Users press this to open or close a valve at the unit. It sits in the top of a moulded cover and works a tactile switch beneath.

Take the inside of the cover's roof as zero, plus outward. The roof is 2 mm thick, with a round hole of 9.4 mm. The switch's plunger tops out at -1.6 mm, needs 5 N and moves 0.25 mm. Tolerances of cover, board and switch can bring the two up to 0.4 mm closer, and the switch must never be held down. The part is put in from inside before the board is screwed on, and must not fall out afterwards. A finger should find it by feel. Indoors. Yearly need: 100,000.

The cap is 9 mm across, so it moves freely in the 9.4 mm hole. It stands 1 mm proud of the roof, with a rounded edge. A flange 11.6 mm wide and 1 mm thick bears on the roof from inside, so the board below keeps the button captive without clips.

A central stem ends at -1.15 mm, 0.45 mm above the plunger. That is more than the parts can stray, so the switch is never preloaded. The full stroke is 0.45 + 0.25 = 0.7 mm, and the cap still stands 0.3 mm proud when pressed.

It is moulded in ABS and hollowed round the stem. That leaves walls of 1.3 to 1.5 mm. But the stem as drawn is solid and 2.2 mm thick where it meets the 1.5 mm top, so a sink mark is likely in the middle of the visible face. Before the mould is made, the stem needs a 1 mm hole up its middle, 2.65 mm deep, level with the hollow round it: its wall is then 0.5 to 0.6 mm, thin enough not to draw the top in. The mould parts at the top of the flange and the gate enters the flange's edge, where nobody sees the mark.

The model, in FreeCAD:

```python
"""Button. z = 0 is the face of its flange that bears on the cover"""

import FreeCAD as App
import Part
from FreeCAD import Vector

COVER_H = 65
COVER_WALL = 2
BUTTON_D = 9
PANEL_Z = 57.1
KEY_H = 3.5
KEY_PLUNGER_H = 0.8
KEY_GAP = 0.45  # between stem and switch plunger, more than cover, board and switch stray together


def turned(profile):
    """The half section [(r, z), ...] of a round piece."""
    points = [Vector(x, 0, z) for x, z in profile]
    return Part.Face(Part.makePolygon(points + points[:1]))


r, top, stem = BUTTON_D / 2, COVER_WALL + 1, PANEL_Z + KEY_H + KEY_PLUNGER_H + KEY_GAP - COVER_H + COVER_WALL
part = turned([(0, stem), (1, stem), (1.1, top - 1.5), (r - 1.4, top - 1.5), (r - 1.3, -1), (r + 1.3, -1), (r + 1.3, 0), (r, 0), (r - 0.05, top), (0, top)]).revolve(Vector(0, 0, 0), Vector(0, 0, 1), 360)
part = part.makeFillet(0.6, [e for e in part.Edges if e.CenterOfMass.z > top - 0.01])

result = part
Part.show(result)
```
